The upper arm of a delta robot swings two parallel rods. Datum: shoulder axis, x along the level arm, y up, and the mid-plane between the rods.

- Gear flange: Ø80, its face 19 mm from the mid-plane; eleven M6 threads and a 6 mm pin hole (straight up) at 30° steps on Ø63.
- At x 500, an M10 ball stud enters from each side. Collars Ø18 seat 22 mm from the mid-plane; threads reach 17 mm in.
- Fixed rubber stops, Ø56 × 48 wide, stand at (25, 140) and (−17, 98). They must halt the arm just beyond 43.6° up and 96° down.
- An 8 mm zeroing pin passes at (66, 42).
- Slot: 26 mm free each side of the mid-plane.
- Springs: near the elbow two, Ø12, run from rod to rod across the mid-plane, 34 mm from the stud axis along the rods and 21.5 mm to either side of them. The rods fold to about 36° from the raised arm, and its belly must clear the springs.

Peak torque is 480 N m; within that, one rod of the pair can reach ±1.3 kN. A stop blow reaches 38 kN. Keep it light. The hall is damp at times; 600 a year.

The arm must be stiff and light, with accurate holes at both ends, so I mill it from 6061-T6 plate. The stud seats set its width at 44 mm.

Nine triangular pockets, all opening on one side, leave 4 mm zigzag ribs. Back and belly taper from 9 to 4 mm as the bending moment falls. The first six pockets leave a 6 mm floor. The last three leave 16, 24 and 32, because the two rods twist the slender tip.

A recess 3 mm deep centres the arm on the Ø80 flange, and a pin hole clocks it. Eleven M6 screws at about 10 kN each hold 11 × 10,000 × 0.15 × 0.0315 = 520 N m by friction, just above the peak torque. A stop blow may slip the joint onto its pin, so the arm is then checked and zeroed again.

The back is 13 mm thick near the hub, where it strikes the upper stop. A lug 30 mm wide meets the other at 97.5° down.

The part in CadQuery (millimetres):

```python
"""Upper arm."""

import math
import cadquery as cq

ARM_LENGTH = 500
CLEARANCE = {3: 3.4, 4: 4.5, 5: 5.5, 6: 6.6, 8: 9, 10: 11, 12: 13.5}
LEAD_IN = 0.5


def polar(radius, angle):
    return radius * math.cos(math.radians(angle)), radius * math.sin(math.radians(angle))


def polar_from(centre, radius, angle):
    x, y = polar(radius, angle)
    return centre[0] + x, centre[1] + y


def ring(diameter, count, first=0):
    return [polar(diameter / 2, first + 360 * k / count) for k in range(count)]


DOWEL_ROOM = 1.5
DOWEL_PRESS = 0.02
OUTPUT_T, OUTPUT_D, OUTPUT_DOWEL = 19, 80, (6, 14)
OUTPUT_DOWEL_ANGLE = 90
OUTPUT_HOLES = ring(63, 12, OUTPUT_DOWEL_ANGLE)  # the first takes the dowel
ZERO_AT, ZERO_PIN = (66, 42), (8, 12)  # a pin through the level arm into the bracket gives the shoulder's zero
ARM_WIDTH, ARM_HUB_R, ARM_TIP_R = 44, 46, 13
ARM_BACK = [(0, ARM_HUB_R), (210, 56), (496, 25)]
ARM_BELLY = [polar(ARM_HUB_R, -74), (258, 3), (490, 4)]
ARM_NOSE_R, ARM_THROAT_R, ARM_THROAT_X = 16, 9, 481
LUG_ANGLE, LUG_REACH, LUG_WIDTH, LUG_BLEND = 223, 105, 30, 12
RIB_NODES = (62, 112, 150, 190, 248, 301, 372, 420, 475)  # on the back and on the belly in turn
RIB_THICK, POCKET_CORNER, POCKET_SPAN = 4, 5, (80, 482)
ARM_WALL, BUFFER_WALL = (9, 4), 13  # back and belly, from the first pocket to the last; the back where it meets the stop buffer
POCKET_DEPTHS = (38,) * 6 + (28, 20, 12)  # from the hub outward: the floor thickens where the two rods twist the slender tip
HUB_POCKET_D, HUB_POCKET_DEPTH = 78, 27
ARM_DOWEL_SEAT = 8
STUD_THREAD = (10, 17)


def reamed(d, depth):
    """The room of a blind reamed hole, from z = 0 down."""
    drilled = cq.Workplane("XY").circle(d / 2 - 0.1).extrude(-(depth + DOWEL_ROOM))
    return cq.Workplane("XY").circle(d / 2).extrude(-depth).union(drilled)


def upright_near(point):
    return cq.selectors.NearestToPointSelector((point[0], point[1], 0))


def arc_circle(arc):
    """The centre and radius of the arc through three points."""
    edge = cq.Edge.makeThreePointArc(*[cq.Vector(p[0], p[1], 0) for p in arc])
    centre = edge.arcCenter()
    return (centre.x, centre.y), edge.radius()


def arc_height(arc, x):
    """The height at x of the arc through three points."""
    centre, radius = arc_circle(arc)
    return centre[1] + math.sqrt(radius**2 - (x - centre[0]) ** 2)


def arm_blank():
    elbow = (ARM_LENGTH, 0)
    nose, chin = (ARM_LENGTH + ARM_TIP_R, arc_height(ARM_BACK, ARM_LENGTH + ARM_TIP_R)), polar_from(elbow, ARM_TIP_R, 210)
    throat = (ARM_THROAT_X, arc_height(ARM_BELLY, ARM_THROAT_X))
    lug_length = LUG_REACH - LUG_WIDTH / 2
    lug = (
        cq.Workplane("XY", origin=(*polar(lug_length / 2, LUG_ANGLE), 0))
        .slot2D(lug_length + LUG_WIDTH, LUG_WIDTH, LUG_ANGLE)
        .extrude(ARM_WIDTH / 2, both=True)
    )
    blank = (
        cq.Workplane("XY")
        .moveTo(*ARM_BACK[0])
        .threePointArc(ARM_BACK[1], nose)
        .lineTo(*polar_from(elbow, ARM_TIP_R, 0))
        .threePointArc(polar_from(elbow, ARM_TIP_R, 270), chin)
        .lineTo(*throat)
        .threePointArc(ARM_BELLY[1], ARM_BELLY[0])
        .threePointArc((-ARM_HUB_R, 0), ARM_BACK[0])
        .close()
        .extrude(ARM_WIDTH / 2, both=True)
        .union(lug)
    )
    blank = blank.edges("|Z").edges(upright_near(nose)).fillet(ARM_NOSE_R)
    blank = blank.edges("|Z").edges(upright_near(throat)).fillet(ARM_THROAT_R)
    root = math.degrees(math.asin(LUG_WIDTH / 2 / ARM_HUB_R))
    uprights = blank.edges("|Z")
    roots = [uprights.edges(upright_near(polar(ARM_HUB_R, LUG_ANGLE + side * root))).val() for side in (-1, 1)]
    return blank.newObject(roots).fillet(LUG_BLEND)


def inside_wall(arc, x, inset=0):
    """The point at x on the inner face of the arm's back or belly, or that much further in."""
    (first, last), (thick, thin) = POCKET_SPAN, ARM_WALL
    wall = thick + (thin - thick) * (x - first) / (last - first) + inset
    return x, arc_height(arc, x) + (wall if arc is ARM_BELLY else -wall)


def arm_pockets():
    """The triangles between the zigzag ribs, their corners rounded, from the hub outward."""
    nodes = [inside_wall(ARM_BELLY if k % 2 else ARM_BACK, x) for k, x in enumerate(RIB_NODES)]
    first, last = POCKET_SPAN
    middle = (first + last) / 2
    back, belly = [
        cq.Workplane("XY", origin=(*centre, 0)).circle(radius).extrude(-1)
        for centre, radius in (
            arc_circle([inside_wall(arc, x, POCKET_CORNER) for x in (first, middle, last)]) for arc in (ARM_BACK, ARM_BELLY)
        )
    ]
    buffer = (
        cq.Workplane("XY", origin=(0, arc_height(ARM_BACK, RIB_NODES[1]) - BUFFER_WALL - POCKET_CORNER, 0))
        .rect(RIB_NODES[2], ARM_HUB_R, centered=False)
        .extrude(-1)
    )
    cores = (
        cq.Workplane("XY", origin=(middle, 0, 0))
        .rect(last - first - 2 * POCKET_CORNER, 4 * ARM_HUB_R)
        .extrude(-1)
        .intersect(back)
        .cut(belly)
        .cut(buffer)
    )
    width = RIB_THICK + 2 * POCKET_CORNER
    for a, b in zip(nodes, nodes[1:]):
        rib = (
            cq.Workplane("XY", origin=((a[0] + b[0]) / 2, (a[1] + b[1]) / 2, 0))
            .slot2D(math.dist(a, b) + width, width, math.degrees(math.atan2(b[1] - a[1], b[0] - a[0])))
            .extrude(-1)
        )
        cores = cores.cut(rib)
    faces = sorted(cores.faces(">Z").vals(), key=lambda f: f.Center().x)
    return [core.outerWire().offset2D(POCKET_CORNER)[0] for core in faces if core.Area() > 20]


half, recess = ARM_WIDTH / 2, ARM_WIDTH / 2 - OUTPUT_T
top = cq.Workplane("XY", origin=(0, 0, half))
bottom = cq.Workplane("XY", origin=(0, 0, -half))

arm = arm_blank()
for pocket, depth in zip(arm_pockets(), POCKET_DEPTHS, strict=True):
    room = cq.Solid.extrudeLinear(pocket, [], cq.Vector(0, 0, -depth))
    arm = arm.cut(cq.Workplane(obj=room).translate((0, 0, half)))

arm = arm.copyWorkplane(top).circle(HUB_POCKET_D / 2).cutBlind(-HUB_POCKET_DEPTH)
arm = arm.copyWorkplane(bottom).circle(OUTPUT_D / 2).cutBlind(recess)
arm = (
    arm.faces("<Z")
    .edges("%CIRCLE")
    .filter(lambda e: abs(2 * e.radius() - OUTPUT_D) < 1e-3)
    .chamfer(LEAD_IN)
)

dowel = (
    reamed(OUTPUT_DOWEL[0] - DOWEL_PRESS, ARM_DOWEL_SEAT)
    .rotate((0, 0, 0), (1, 0, 0), 180)
    .translate((*OUTPUT_HOLES[0], -OUTPUT_T))
)
arm = (
    arm.cut(dowel)
    .copyWorkplane(top)
    .pushPoints(OUTPUT_HOLES[1:])
    .hole(CLEARANCE[6])
    .pushPoints([(ARM_LENGTH, 0)])
    .hole(STUD_THREAD[0])
    .pushPoints([ZERO_AT])
    .hole(ZERO_PIN[0])
)

result = arm
```
